Cool one lamp board and hold it across the robot's mast. There are six to a robot, 1,200 a year.

The mast is an upright aluminium channel, 195 mm wide inside, with 2.5 mm side walls. Datum: the channel's middle and the plane on which the board's thermal pad lies. Each side wall has two 4.5 mm holes, 15 mm above and below the lamp's middle and 4 mm behind the datum plane. The board, 140 × 46 mm, has 3.2 mm holes at (-65, -6), (0, 6) and (65, -6) mm from its middle; board and pad are 2.1 mm thick together.

The board turns 10.5 W into heat and light. Air in the mast may reach 45 °C, and the board should stay under 100 °C. There is free room for 35 mm behind the datum plane and 30 mm above and below the middle; beyond that, a key switch and its leads are in the way at the fourth lamp. The part is slid down the channel from the top.

With 1,200 a year and a constant section, a finned 6063 extrusion sawn to length is the cheap way.

The length is 194 mm, which leaves 0.5 mm at each end for sliding in. The side screws then pull the channel's walls onto the ends, so some heat also goes into the mast.

The base is 50 mm high and 8 mm thick. That is enough for two M4 threads in each end, 10 mm deep, and for the board's M3 screws. Five fins, 2 mm thick and 12 mm deep, stand at 12 mm pitch, and the board's holes come out between them.

The surface is about 0.036 m². If all 10.5 W went into the air at 6 W/m²K, the sink would be 10.5 / (0.036 × 6) = 49 K warmer: 94 °C in air of 45 °C. The pad and the board's 1.6 mm of FR4, at 0.3 W/mK, add about 9 K, so the board's lamp side would reach 103 °C, 3 K over the limit. But LEDs give off at least a fifth of their power as light. The other 8.4 W make the sink 8.4 / (0.036 × 6) = 39 K warmer, and the pad and the FR4 then add 7 K: 91 °C, which is under the limit. The mast carries off some heat too, but the 6 W/m²K is an estimate, so the board's temperature has to be tested.

The model, in CadQuery:

```python
"""Heat sink. The origin is the lamp's middle on the datum plane; x runs across the mast, y up it, and z out toward the board."""

import cadquery as cq

SHEET = 2.5  # folded aluminium; the inner bend radius is one thickness
BOARD_HOLES = [(-65, -6), (0, 6), (65, -6)]
SPINE_HALF = 100
SINK_H = 50
SINK_BASE = 8
SINK_DEEP = 20
SINK_PLAY = 0.5  # at each end; the screws draw the channel's side walls in
SINK_HALF = SPINE_HALF - SHEET - SINK_PLAY


def tap(body, face, points, d, pitch, depth):
    """Blind threads, drilled three pitches deeper."""
    at = body.faces(face).workplane(origin=(0, 0, 0))
    return (
        at.pushPoints(points).hole(d, depth)
        .pushPoints(points).hole(round(d - pitch + 0.01, 1), depth + 3 * pitch)
    )


SINK_SCREWS = [(y, -SINK_BASE / 2) for y in (-15, 15)]


def sink_section():
    """Five fins behind a flat base."""
    fins = [p for y in (24, 12, 0, -12, -24) for p in ((y + 1, -SINK_BASE), (y + 1, -SINK_DEEP), (y - 1, -SINK_DEEP), (y - 1, -SINK_BASE))]
    return [(-SINK_H / 2, 0), (SINK_H / 2, 0), *fins[1:-1]]


sink = cq.Workplane("YZ").polyline(sink_section()).close().extrude(SINK_HALF, both=True)
for end in ("<X", ">X"):
    sink = tap(sink, end, SINK_SCREWS, 4, 0.7, 10)
sink = sink.faces(">Z").workplane(origin=(0, 0, 0)).pushPoints(BOARD_HOLES).hole(3, SINK_DEEP)

result = sink
```
